- Two ears on the back of a digging bucket take its hinge pin and the pin of the link that curls it. 2,000 a year.
- Datum: the hinge pin. The link's pin is 160 mm below it and 11 mm nearer the bucket. Both are nominally 24 mm.
- The ears stand 124 mm apart, either side of 123 mm sleeves.
- Round each pin, a boss 40 mm across and 18 mm long is welded to the ear's outer face.
- The bucket's back is flat, 65 mm from the datum, from 18 above to 137 below. Then it curves away at 122 mm radius.
- A stiffener of 80 x 80 x 6 mm angle runs across the back. Its ridge points at the ears, 4 mm from the datum toward the bucket and 85 below.
- The link pushes with up to 45 kN, shared by the pair.
- Soil, stones and constant rocking.

Both pins belong in one plate, so that the distance between them can't change in welding. The ear is laser-cut from 15 mm S355.

Its outer edge wraps each pin at 38 mm radius, leaving 26 mm of metal round the holes. Ear and boss together bear on 33 mm of the pin, so half of the link's force, 22.5 kN, presses on 33 x 24 mm with 28 MPa on average.

The inner edge follows the bucket: straight down the back, then round the start of the curve. A V-shaped notch fits over the angle. The ear can thus be welded to shell and stiffener together, and the link's push spreads over the bucket's width. Beside the ridge about 36 mm of ear is left, and the welded angle backs it there.

The pin holes are cut small and reamed in line through both ears and their bosses after welding, because a pin across 124 mm would bind on a small error.

The model, in FreeCAD:

```python
"""Bucket ear, with its pin holes at the size they are reamed to after welding; they are cut smaller."""

from math import acos, atan2, cos, hypot, pi, sin, sqrt
import FreeCAD as App
import Part
from FreeCAD import Vector

EAR_T = 15
PIN_D = 24
BACK_X = 65
BACK_TOP = 18
BACK_L = 155
SHELL_R = 122
EAR_PIN = Vector(11, -160, 0)
EAR_R = 38
ANGLE_SIZE = 80
ANGLE_T = 6
ANGLE_Y = -85
APEX_X = BACK_X - (ANGLE_SIZE + ANGLE_T) / sqrt(2)


def tangent_point(centre, corner, side):
    """Where the line from corner touches the ear's round end at centre; side is 1 or -1."""
    dx, dy = corner.x - centre.x, corner.y - centre.y
    angle = atan2(dy, dx) + side * acos(EAR_R / hypot(dx, dy))
    return Vector(centre.x + EAR_R * cos(angle), centre.y + EAR_R * sin(angle), 0)


def round_end(centre, start, end):
    """The ear's round end at centre, the short way from start to end."""
    outward = (start - centre) + (end - centre)
    middle = centre + outward * (EAR_R / outward.Length)
    return Part.Arc(start, middle, end).toShape()


def plate(edges):
    """A plate of the ear's thickness, from its outline in order."""
    return Part.Face(Part.Wire(edges)).extrude(Vector(0, 0, EAR_T))


SHELL_CENTRE = Vector(BACK_X + SHELL_R, BACK_TOP - BACK_L, 0)

reach = BACK_X - APEX_X
low = Vector(BACK_X + 20, SHELL_CENTRE.y - 60, 0)
high = Vector(BACK_X + 20, BACK_TOP - 8, 0)

# offset from the pins' centre line to the straight outer edge
pin_distance = EAR_PIN.Length
side = Vector(EAR_R * EAR_PIN.y / pin_distance, -EAR_R * EAR_PIN.x / pin_distance, 0)

origin = Vector(0, 0, 0)
low_tangent = tangent_point(EAR_PIN, low, -1)
high_tangent = tangent_point(origin, high, 1)

ear = plate([
    Part.LineSegment(side, EAR_PIN + side).toShape(),
    round_end(EAR_PIN, EAR_PIN + side, low_tangent),
    Part.LineSegment(low_tangent, low).toShape(),
    Part.LineSegment(low, high).toShape(),
    Part.LineSegment(high, high_tangent).toShape(),
    round_end(origin, high_tangent, side),
])
for pin in (origin, EAR_PIN):
    ear = ear.cut(Part.makeCylinder(PIN_D / 2, EAR_T, pin))

# it sits on the shell, over the angle
back_top = Vector(BACK_X, BACK_TOP, 0)
back_bottom = Vector(BACK_X, SHELL_CENTRE.y, 0)
shell_bottom = Vector(SHELL_CENTRE.x, SHELL_CENTRE.y - SHELL_R, 0)
inside_top = Vector(SHELL_CENTRE.x, BACK_TOP, 0)
shell_circle = Part.Circle(SHELL_CENTRE, Vector(0, 0, 1), SHELL_R)
shell = plate([
    Part.LineSegment(back_top, back_bottom).toShape(),
    Part.Arc(shell_circle, pi, 3 * pi / 2).toShape(),
    Part.LineSegment(shell_bottom, inside_top).toShape(),
    Part.LineSegment(inside_top, back_top).toShape(),
])
angle = plate(Part.makePolygon([
    Vector(APEX_X, ANGLE_Y, 0),
    Vector(BACK_X + 5, ANGLE_Y - reach - 5, 0),
    Vector(BACK_X + 5, ANGLE_Y + reach + 5, 0),
    Vector(APEX_X, ANGLE_Y, 0),
]).Edges)

result = ear.cut(shell).cut(angle)
Part.show(result)
```
